Each piston pump in a liquid chromatograph refills through a ball valve on the outside of the rear panel. This part is the valve's housing. Solvent flows upward through it.

- Inside, from below: a press-in seat ring, 6.58 mm across, 3.5 mm long, with a 3 mm bore; a 5 mm ball; a spring 4.5 mm across. From the ring's underside to the end of the upper adapter is 17 mm.
- Both ends take an M10x1 adapter that seals on a washer of 6.5 x 8.8 x 1 mm.
- Pressure: up to 17 bar above the ball, suction below it.
- Panel: flat, with two M3 nuts. From the midpoint between them, one is 8.5 mm right and 11 mm up, the other 8.5 mm left and 11 mm down. The next valve is 31 mm to the side.
- Tube nuts are tightened with 0.4 N m while it is mounted.
- The fitter must see which way it flows.
- It meets water, alcohols, hexane, ethyl acetate and dichloromethane.
- Two per instrument, 1200 a year.

Hexagon bar, 22 mm across flats, gives this body a flat to lie on the panel and a grip for a spanner, with no flats to mill. It is 316 stainless, which the listed solvents don't attack, turned and ported from both ends.

From the top come the M10x1 port, a 6.5 mm chamber to 26 mm depth and a 4 mm passage. The seat presses into the chamber with 0.08 mm interference and rests on the step, so pressure pushes it home. Round the 5 mm ball remain 13.5 mm², nearly twice the area of the seat's bore.

The M3 holes pass beside the bore, with their heads sunk to 4 mm from the middle plane. That leaves 1.9 mm to the ports' threads, which lie outside the seals. A tube nut's 0.4 N m tips the body on its flat's edge, 14.9 mm from the far screw: 27 N.

An arrow 0.2 mm deep on the outer flat shows the flow.

The part in FreeCAD (millimetres):

```python
"""Check body."""

import FreeCAD as App
import Part
from FreeCAD import Vector
from math import cos, radians, sin, sqrt

X = Vector(1, 0, 0)
Y = Vector(0, 1, 0)
Z = Vector(0, 0, 1)
UP = App.Rotation()
DOWN = App.Rotation(X, 180)
THREADS = {3: (0.5, 2.5), 4: (0.7, 3.3), 4.83: (0.794, 4.1), 5: (0.8, 4.2), 6: (1, 5), 6.35: (0.907, 5.5), 7.94: (1.058, 6.9), 10: (1, 9), 16: (1, 15)}
CLEAR = {3: 3.4, 4: 4.5, 5: 5.5}
CHECK_AF, CHECK_L, CHECK_SCREWS, CHECK_SPOT = 22, 40, [(8.5, 11), (-8.5, -11)], 4
ARROW_W, ARROW_DEPTH = 1.5, 0.2
SEAL_DEPTH = 10
SEAT_DEPTH = 26
CHAMBER_D = 6.5
SEAT_D = 3


def radial(angle):
    return Vector(cos(radians(angle)), sin(radians(angle)), 0)


def holes(shape, point, turn, *steps):
    """Holes from the point along the turned z axis; each step is a diameter and a depth."""
    for d, depth in steps:
        rod = Part.makeCylinder(d / 2, depth)
        rod.Placement = App.Placement(point, turn)
        shape = shape.cut(rod)
    return shape


def hexagon(z0, z1, across):
    points = [radial(a) * (across / sqrt(3)) + Z * z0 for a in range(0, 360, 60)]
    return Part.Face(Part.makePolygon(points + points[:1])).extrude(Z * (z1 - z0))


def turned(*steps):
    """A solid of revolution about z from (diameter, z) points."""
    points = [(0, steps[0][1]), *[(d / 2, z) for d, z in steps], (0, steps[-1][1])]
    points = [Vector(x, 0, z) for x, z in points]
    return Part.Face(Part.makePolygon(points + points[:1])).revolve(Vector(0, 0, 0), Z, 360)


def adapter_port(shape, z, turn):
    return holes(shape, Vector(0, 0, z), turn, (10, SEAL_DEPTH - 1.7), (THREADS[10][1], SEAL_DEPTH))


def ball_seat(shape, z, passage):
    shape = adapter_port(shape, z, DOWN)
    return holes(shape, Vector(0, 0, z), DOWN, (CHAMBER_D, SEAT_DEPTH), (SEAT_D + 1, passage))


def arrow():
    """An arrow towards +z on the front flat, with round ends and a head at 45 degrees."""
    r = ARROW_W / 2
    k = r / sqrt(2)
    notch = 5 - r - r * sqrt(2)

    def p(x, z):
        return Vector(x, -CHECK_AF / 2, z)

    def line(a, b):
        return Part.LineSegment(p(*a), p(*b)).toShape()

    def arc(a, b, c):
        return Part.Arc(p(*a), p(*b), p(*c)).toShape()

    outline = Part.Wire([
        arc((-r, -5), (0, -5 - r), (r, -5)),
        line((r, -5), (r, notch)),
        line((r, notch), (3 - k, 2 - k)),
        arc((3 - k, 2 - k), (3 + k, 2 - k), (3 + k, 2 + k)),
        line((3 + k, 2 + k), (k, 5 + k)),
        arc((k, 5 + k), (0, 5 + r), (-k, 5 + k)),
        line((-k, 5 + k), (-3 - k, 2 + k)),
        arc((-3 - k, 2 + k), (-3 - k, 2 - k), (-3 + k, 2 - k)),
        line((-3 + k, 2 - k), (-r, notch)),
        line((-r, notch), (-r, -5)),
    ])
    return Part.Face(outline).extrude(Y * ARROW_DEPTH)


end = CHECK_L / 2
body = hexagon(-end, end, CHECK_AF)
body = body.common(turned((CHECK_AF - 0.4, -end), (CHECK_AF + 4, 2.2 - end), (CHECK_AF + 4, end - 2.2), (CHECK_AF - 0.4, end)))
body = ball_seat(body, end, CHECK_L - SEAL_DEPTH)
body = adapter_port(body, -end, UP)
for x, z in CHECK_SCREWS:
    # the seam of each cylinder faces outwards, where the spot face is open
    turn = App.Rotation(Y, 0 if x > 0 else 180) * App.Rotation(X, -90)
    body = holes(body, Vector(x, -CHECK_AF / 2, z), turn, (6, CHECK_AF / 2 - CHECK_SPOT), (CLEAR[3], CHECK_AF))
body = body.cut(arrow())  # the way of the flow

result = body
Part.show(result)
```
